A robot vacuum's left drive wheel hangs on a swinging gearbox. This part closes its well from above. x outward from the centre line, y forward, z from the floor.

- Pivot: y 28, z 27; journals 28.6 mm at x 80 to 82, 8 mm at x 122 to 124. The base holds their lower halves
- Gearbox: top at z 43.3, must stop there, 11 N
- Tyre: 54 mm, x 84 to 100, axle y -20, z 27
- Horn on gearbox: 8 x 2.2 mm, x 117.9, rises through the part; stops at 15 degrees of wheel drop, leaning rearward
- Spring: 7.8 N, from horn to y -39.8, z 52
- Microswitch, 5.8 mm high, underside z 46.4, 2 mm holes at x 104.55 and 111.05, y 15; a 2.6 mm horn pin at z 49 reaches in to x 112.3
- Base at z 27: 2.1 mm screw pilots (76.5, -22), (91, -56), (92, 54), (128, -18); 2.8 mm pins (98, -55.5), (99, 53.5)
- Ceiling z 59
- 100,000 a year

One PC-ABS moulding does the work of cover, bearing caps, stops and switch bracket. Its 2 mm walls form a low box over the gearbox and an arch of 29 mm radius over the tyre, which leaves 2 mm all round.

Half bearings in the two side walls close over the journals. A rib under the roof ends at z 43.3 as the upper stop. Two of the four screws stand on either side of it, where the load comes in. The horn passes through a slot 3.4 mm wide, whose rear end stops it at 15 degrees.

The spring hooks behind a 3.7 mm post, backed by a rib. Without the rib its root would see 7.8 N x 5.6 mm / 5.0 mm³ = 9 MPa, low enough for a constant load.

A round hole and a slot fit the base's pins, so spacing errors don't bind. Two pegs take the switch and are hot-staked. All of it draws vertically.

The part in CadQuery (millimetres):

```python
"""Left wheel cover. Here x runs to the robot's right, so the part lies at negative x."""

import math
import cadquery as cq

RADIUS = 145
DECK = 62
PLATE = 3
DRAFT, RIB_DRAFT, LEAD_IN = 1, 0.6, 0.3
CEILING = DECK - PLATE
MODULE = 0.5
PINION = 12
WHEEL_TEETH = 52
ARM_AT, ARM_DROP = (101, 28, 27), 15
WHEEL_STEP = MODULE * (PINION + WHEEL_TEETH) / 2
ARM_L = 3 * WHEEL_STEP
AXLE_Y = ARM_AT[1] - ARM_L
CASE_R = 16.3
CASE_DEEP = 15.8
CASE_WALL = 2.2
SLEEVE_D = 28.6
TRUNNION_D = 8
HORN_L = 25
HORN_W = 8
WELL_X, WELL_Y, ARCH_X, ARCH_R, HOOD_TOP = (82, 122), (-42, 47), 101.5, 29, 46.4
HOOD_SCREWS, HOOD_PINS, HOOD_TAB = ((76.5, -22), (91, -56), (92, 54), (128, -18)), ((98, -55.5), (99, 53.5)), (8, 3)
SPRING_POST = (-38, 3.6)
WHEEL_SPRING_D = 6
HORN_X = ARM_AT[0] + CASE_DEEP + CASE_WALL / 2
DROP_AT, DROP_BODY, DROP_HOLES = (107.8, 20), (12.8, 6.5, 5.8), ((-3.25, -5), (3.25, -5))
DROP_PIN_D = 2.6
DROP_PIN_L = 4.5
CLEAR = 2.9

side = -1
staked = True


def rect(x0, x1, y0, y1, z):
    """A rectangle between two corners, at height z."""
    return cq.Workplane("XY", origin=((x0 + x1) / 2, (y0 + y1) / 2, z)).rect(abs(x1 - x0), abs(y1 - y0))


def posts(points, d, z0, z1):
    """Round posts or holes of diameter d from z0 up to z1."""
    return cq.Workplane("XY", origin=(0, 0, z0)).pushPoints(points).circle(d / 2).extrude(z1 - z0)


def turned(path, at):
    """Revolves a section (r, z) about z, at a point."""
    return cq.Workplane("XZ", origin=(*at, 0)).polyline(path).close().revolve(360, (0, 0), (0, 1))


def arm_room(grow=0):
    """The plan of the room in which a gearbox swings, centred."""
    return (
        cq.Sketch()
        .rect(WELL_X[1] - WELL_X[0] + 2 * grow, WELL_Y[1] - WELL_Y[0] + 2 * grow)
        .vertices(">Y and <X")
        .fillet(8 + grow)
    )


def hood_form(grow):
    """The wheel cover's outside (grow = its wall) or the room in it (0)."""
    reach = ARCH_R + grow + 3
    arch = (
        cq.Workplane("YZ", origin=(side * RADIUS, AXLE_Y, ARM_AT[2]))
        .circle(ARCH_R + grow)
        .extrude(RADIUS)
    )
    wheel = (
        rect(side * (WELL_X[0] - grow), side * (ARCH_X + grow), AXLE_Y - reach, AXLE_Y + reach, ARM_AT[2])
        .extrude(DECK - ARM_AT[2], taper=DRAFT)
        .intersect(arch)
    )
    arm = (
        cq.Workplane("XY", origin=(side * sum(WELL_X) / 2, sum(WELL_Y) / 2, ARM_AT[2]))
        .placeSketch(arm_room(grow))
        .extrude(HOOD_TOP - 2 + grow - ARM_AT[2], taper=DRAFT)
    )
    return wheel.union(arm)


y, z = ARM_AT[1:]
drop = math.radians(ARM_DROP)
stop = y - HORN_W / 2 / math.cos(drop) - (HOOD_TOP - z) * math.tan(drop)  # the horn meets the slot's end at full drop
screws, (rear_pin, front_pin) = ([(side * px, py) for px, py in points] for points in (HOOD_SCREWS, HOOD_PINS))
tab_w, tab_t = HOOD_TAB
# On the left the switch lies on its other side
pegs = [(side * (DROP_AT[0] + px), DROP_AT[1] + py) for px, py in DROP_HOLES]
switch_top = HOOD_TOP + DROP_BODY[2]

cover = hood_form(2)
for p in (*screws, rear_pin, front_pin):
    end = (
        side * min(max(abs(p[0]), WELL_X[0] + 2), WELL_X[1]),
        min(max(p[1], WELL_Y[0]), WELL_Y[1] - 2),
    )
    angle = math.degrees(math.atan2(end[1] - p[1], end[0] - p[0]))
    tab = (
        cq.Workplane("XY", origin=((p[0] + end[0]) / 2, (p[1] + end[1]) / 2, z))
        .slot2D(math.dist(p, end) + tab_w, tab_w, angle)
        .extrude(tab_t)
    )
    cover = cover.union(tab)
cover = cover.cut(hood_form(0))

# The two bearings of a wheel arm, half in the base and half in the wheel cover
sleeve = cq.Workplane("YZ", origin=(side * (WELL_X[0] + 2), y, z)).circle((SLEEVE_D + 0.4) / 2).extrude(6)
trunnion = cq.Workplane("YZ", origin=(side * (WELL_X[1] + 3), y, z)).circle((TRUNNION_D + 0.3) / 2).extrude(5)
cover = cover.cut(sleeve).cut(trunnion)

# upper stop, narrowing downward
upper_stop = (
    cq.Workplane(cq.Plane((side * (ARCH_X + WELL_X[1] + 1) / 2, AXLE_Y + 2, HOOD_TOP - 1), (1, 0, 0), (0, 0, -1)))
    .rect(WELL_X[1] - ARCH_X, 3)
    .extrude(HOOD_TOP - 1 - (z + CASE_R), taper=RIB_DRAFT)
)
cover = cover.union(upper_stop)
cover = cover.cut(
    rect(side * (HORN_X - 1.7), side * (HORN_X + 1.7), stop, y + HORN_W / 2 + 1, HOOD_TOP - 3).extrude(3)
)

post_z, post_top, post_r = HOOD_TOP - 0.5, CEILING - 0.5, (SPRING_POST[1] + 0.12) / 2
tip_r = post_r - (post_top - post_z) * math.tan(math.radians(RIB_DRAFT))
spring_post = turned(
    [(0, post_z), (post_r, post_z), (tip_r, post_top - 0.5), (tip_r - 0.5, post_top), (0, post_top)],
    (side * HORN_X, SPRING_POST[0]),
)
spring_rib = rect(
    side * HORN_X - 0.8, side * HORN_X + 0.8, SPRING_POST[0] - 5, SPRING_POST[0] + 28, post_z
).extrude(z + HORN_L - WHEEL_SPRING_D / 2 - 0.5 - post_z, taper=RIB_DRAFT)
cover = cover.union(spring_post).union(spring_rib)

cover = cover.cut(posts(screws, CLEAR, z, z + tab_t))
# a hole and a slot for the base's pins
pin_hole = turned(
    [(0, z), (1.5 + LEAD_IN, z), (1.5, z + LEAD_IN), (1.5, z + tab_t), (0, z + tab_t)], front_pin
)
pin_slot = cq.Workplane("XY", origin=(*rear_pin, z)).slot2D(3.8, 3, 90).extrude(tab_t)
cover = cover.cut(pin_hole).cut(pin_slot)

# A gap that the horn's pin comes up through, and the pegs of the drop switch
cover = cover.cut(
    rect(
        side * (HORN_X - DROP_PIN_L - 1.6),
        side * HORN_X,
        y - DROP_PIN_D / 2 - 0.5,
        y + DROP_PIN_D / 2 + 0.5,
        HOOD_TOP - 3,
    ).extrude(3)
)
cover = cover.union(posts(pegs, 1.9, HOOD_TOP - 0.5, switch_top + 1.7 * (not staked)))
if staked:
    cover = cover.union(posts(pegs, 3.2, switch_top, switch_top + 0.6))

result = cover
```
